- Joins two neighbouring battery cells in series and brings their shared voltage to a circuit board.
- Datum: midway between the two cell axes, on the plane of the cell ends. Cells are 18.6 mm across, with axes at 9.5 mm to either side; the smaller pole is 6.6 mm across.
- Joined to the cells by spot welds and to the board by solder.
- The board's edge is flush with the cell ends. It lies from 9.5 to 11.1 mm above the axes.
- Only 0.4 mm is free beyond the cell ends. The next link on that side is centred 38 mm away and must not touch.
- Current: 6 A at full load, 10 A at the fuse.
- Dry, inside a closed case.
- 120,000 a year.

Spot welding needs a thin strip with some resistance of its own, and the board needs a surface that takes solder. Nickel silver does both. At 120,000 a year the link is blanked from 0.3 mm strip in one stroke, with no bends, and it fits the 0.4 mm space.

The bar is 27 x 8 mm, so it runs 4 mm past each cell axis and covers the small pole. The next link, 38 mm along, is 11 mm away. A tongue 4 mm wide rises 12.3 mm from the axes and ends 1.2 mm above the board, which leaves room for a solder fillet.

Between the axes the resistance is 0.29 µΩm x 19 mm / 2.4 mm² = 2.3 mΩ. That makes 0.08 W at 6 A and 0.23 W at 10 A, little enough beside a cell.

CAD program (build123d, mm):

```python
"""Cell link."""

import math
from build123d import *

CELL_D = 18.6
CELL_PITCH = 19


def outline(corners, inset=0.0, plane=Plane.XY):
    """A closed wire through corners (x, y, radius), drawn in by inset."""
    spots = [Vector(*c[:2]) for c in corners]
    hand = math.copysign(1, sum(a.cross(b).Z for a, b in zip(spots, spots[1:] + spots[:1])))
    runs = []
    for i, p in enumerate(spots):
        u, v = (p - spots[i - 1]).normalized(), (spots[(i + 1) % len(spots)] - p).normalized()
        m, n = (Vector(-w.Y, w.X) * hand for w in (u, v))
        p, turn = p + (m + n) * (inset / (1 + m.dot(n))), math.atan2(u.cross(v).Z, u.dot(v))
        radius = corners[i][2] if len(corners[i]) > 2 else 0
        if radius:
            radius = max(radius - inset * hand * math.copysign(1, turn), 0.3)
            back, sag = radius * abs(math.tan(turn / 2)), radius / math.cos(turn / 2) - radius
            runs.append([p - u * back, p + (v - u).normalized() * sag, p + v * back])
        else:
            runs.append([p])
    edges = []
    for run, after in zip(runs, runs[1:] + runs[:1]):
        if len(run) == 3:
            edges.append(Edge.make_three_point_arc(*map(plane.from_local_coords, run)))
        edges.append(Edge.make_line(plane.from_local_coords(run[-1]), plane.from_local_coords(after[0])))
    return Wire(edges)


STRIP_T, STRIP_W, TONGUE = 0.3, 8, CELL_D / 2 + 3


def strip_outline(length):
    """A strip across the cells' ends, with a tongue that rises to the board."""
    half = [(length / 2, -STRIP_W / 2, 1), (length / 2, STRIP_W / 2, 0.8), (2, STRIP_W / 2, 0.8), (2, TONGUE, 0.8)]
    return half + [(-x, y, r) for x, y, r in half[::-1]]


CELL_LINK = strip_outline(CELL_PITCH + STRIP_W)
corners = CELL_LINK

with BuildPart() as link:
    extrude(Face(outline(corners)), STRIP_T)

result = link.part
```
